Conveyor sections are bolted end to end, and this piece gives each rail end a face to bolt through. There are four on a section, 480 a year.

The rail is a steel channel, 152.4 mm deep with 49 mm flanges and a 6.35 mm web, sawn square. Take its mid-depth and the back of its web as datum. The next section has three 3/8 in bolts in a vertical row 36.5 mm from the back of the web, one at mid-depth and one 54 mm above and below. The outer two also hold a cover when the end is free.

Each section stands on its own legs. If a load jams across the joint, the bed may pull on each rail end with 1.8 kN along the line. The mating face must be flat.

A flat plate with the outline of the channel, 49 x 152.4 mm, covers the sawn end completely. It can be welded from inside the channel, which keeps beads off the mating face.

Each bolt takes a third of 1.8 kN, or 600 N. The middle one is worst placed, 30 mm from the web: 600 x 30 = 18 N m on a strip 54 mm wide. In 5 mm mild steel that is 80 MPa, so 5 mm is enough.

Laser cutting makes outline and holes in one go. The holes are 11.1 mm for 9.5 mm bolts, so two welded frames can be lined up before tightening. Corners have a 1 mm radius. The plate is symmetrical about mid-depth, so one part serves all four rail ends when turned over.

CAD program (build123d, mm):

```python
"""Butt plate. Covers a rail's end and is welded from inside; the next section or the end cap bolts to it."""

from build123d import *

INCH = 25.4
RAIL_DEPTH, RAIL_FLANGE = 6 * INCH, 49
BOLT_HOLE = 11.1
PLATE, CORNER_R = 5, 1
BUTT_HOLE_X, BUTT_HOLE_PITCH = 36.5, 54

with BuildPart() as plate:
    with BuildSketch():
        RectangleRounded(RAIL_FLANGE, RAIL_DEPTH, CORNER_R, align=(Align.MIN, Align.CENTER))
        with Locations((BUTT_HOLE_X, 0)), GridLocations(0, BUTT_HOLE_PITCH, 1, 3):
            Circle(BOLT_HOLE / 2, mode=Mode.SUBTRACT)
    extrude(amount=PLATE / 2, both=True)

result = plate.part
```
